To keep its jaws parallel, a robot's gripper moves each of them on a parallelogram. One side of that is a driven crank with 95 mm between its pivots; this part is the passive side, and has to match it. It turns on 6 mm shoulder screws at both ends, one in the palm and one in the finger. Palm and finger leave a gap of 5 mm, in which the part must swing freely with a 0.3 mm washer at each pivot. When the jaws hold a 140 mm object at full motor current, the part is pulled with 0.5 kN. Grit and rain get in, and 400 are needed a year.

What matters here is the distance between the holes: if it differs from the crank's, the jaw tilts as it closes. Both holes are therefore reamed to 6 mm, 95 apart, after laser cutting.

The gap of 5 mm sets the thickness. A 4 mm plate leaves 1 mm for the washer and free play. I choose 6061-T6, anodised against wear and weather, with the holes masked to keep their size.

The shape is a plain bar 22 wide with round ends, which leaves 8 mm of metal round each hole. Under 0.5 kN the section through a hole sees 500 / (16 x 4) = 8 MPa, and the screw presses on the hole with 500 / (6 x 4) = 21 MPa. The link is symmetrical, so it fits at any of the four places and either way round.

CAD program (CadQuery, mm):

```python
"""Jaw link."""

import cadquery as cq

CRANK_L = 95
JAW_LINK_W = 22
JAW_T = 4

link = (
    cq.Workplane("XY")
    .moveTo(CRANK_L / 2, 0)
    .slot2D(CRANK_L + JAW_LINK_W, JAW_LINK_W)
    .extrude(JAW_T)
)
holes = (
    cq.Workplane("XY")
    .pushPoints([(0, 0), (CRANK_L, 0)])
    .circle(6 / 2)
    .extrude(JAW_T)
)

result = link.cut(holes)
```
